Background: each pipe connection of a hand pump is a pair of bolted flanges, and this piece seals between them. With two to a pump, 6,000 are needed a year.

- Both sealing faces are raised, flat, turned and Ø75
- The pump's face has a lip Ø46, 1.5 mm high, round its passage; the facing flange has a Ø47.8 threaded bore
- Two M8 bolts pass in Ø9 holes, 43 mm either side of the centre
- Inside there may be 2 bar of pressure, or suction from 6 m below
- Diesel, paraffin, light oil or water
- The joint is opened now and then with ordinary spanners, and pipes never line up perfectly

Oil and fuel decide the material: nitrile rubber, which withstands both and water too. A plain ring can be cut from sheet on a steel-rule die, with no mould to pay for.

The sheet is 3 mm thick and is squeezed to about 2.5 mm. That leaves it taller than the 1.5 mm lip, so the lip never touches the other flange, and it gives the joint some tolerance for pipes out of line.

The bore is 46 mm and sits round the lip, which centres the gasket and keeps suction from drawing it into the passage. The outside is 76 mm. It covers the whole raised face yet stays 0.5 mm inside the edges of the bolt holes, so it needs no holes of its own. The band is 15 mm wide and easy to handle.

CAD program (CadQuery, mm):

```python
"""Flange gasket."""

import cadquery as cq

gasket_d = 76
gasket_t = 3
gasket_bore = 46

result = (
    cq.Workplane("XY")
    .circle(gasket_d / 2)
    .circle(gasket_bore / 2)
    .extrude(gasket_t)
)
```
